- Guides the smooth back of a timing belt in the flooded drive of a pool cleaner.
- Datum: the fixed shoulder at the inner end of the HDPE sleeve that it turns on.
- Sleeve: 16.6 mm diameter at the datum, growing evenly to 17.0 mm at 17.3 mm, where a hexagon head 19 mm across flats and 3 mm thick begins.
- A fixed boss of the outer cover, 14 mm in radius at most about the idler's axis, reaches in to 18 mm from the datum. The cover's wall is at 22 mm.
- Belt: 16 mm wide, from 2 to 18 mm; its back must lie on a 50 mm circle to suit the belt's length.
- Load: about 300 N radial at peak drive torque; 47 rpm, reversing.
- No grease, some sand.
- Needed: 80,000 a year.

The belt needs a smooth 50 mm drum, and the sleeve and cover need room inside it. I make a wheel with a rim, a thin web and a hub, moulded in acetal, which runs well on wet HDPE.

The hub is 16.9 mm long, so it has 0.4 mm of end play between shoulder and head. The rim is 20 mm wide and carries the belt with 2 mm to spare on each side. Because the hub is shorter than the rim, the hexagon head and the cover's boss fit inside the wheel.

The bore widens from 16.94 to 17.3 mm, which follows the sleeve and keeps 0.3 mm of play all along. At 300 N the pressure is 300 / (17 × 16.9) = 1 MPa.

Rim, web and hub are all about 2.5 mm thick, so the wheel cools evenly and stays round. The rim needs no flanges or teeth, and the drum tapers by only 0.2 mm in radius for draft.

The part in build123d (millimetres):

```python
"""Idler."""

from build123d import *

IDLER_R = 25
ECCENTRIC_D = 17
ECCENTRIC_LENGTH = 17.3
PULLEY_WIDTH = 20


def outline(plane, *corners):
    """A closed outline. A corner is (u, v), or (u, v) of a point on an arc and then of its end; a radius may follow."""
    ends = [corner[2:] if len(corner) > 3 else corner for corner in corners]
    with BuildSketch(plane) as sketch:
        with BuildLine():
            for start, end, corner in zip(ends[-1:] + ends, ends, corners):
                ThreePointArc(start[:2], corner[:2], end[:2]) if len(corner) > 3 else Line(start[:2], end[:2])
        make_face()
        for end in ends:
            if len(end) == 3:
                fillet(sketch.vertices().sort_by_distance((*end[:2], 0))[0], end[2])
    return sketch.sketch


def turned(*corners):
    """Revolves a half section, given as radius and height, about z."""
    revolve(outline(Plane.XZ, *corners), Axis.Z)


bore, hub = ECCENTRIC_D / 2, ECCENTRIC_LENGTH - 0.4
with BuildPart() as idler:
    turned((bore - 0.03, 0), (bore + 2.2, 0), (bore + 2.5, 9), (IDLER_R - 2.7, 9), (IDLER_R - 2.5, 0), (IDLER_R, 0),
           (IDLER_R - 0.2, PULLEY_WIDTH), (IDLER_R - 2.5, PULLEY_WIDTH), (IDLER_R - 2.7, 11.5), (bore + 2.5, 11.5), (bore + 2.4, hub), (bore + 0.15, hub))

result = idler.part
```
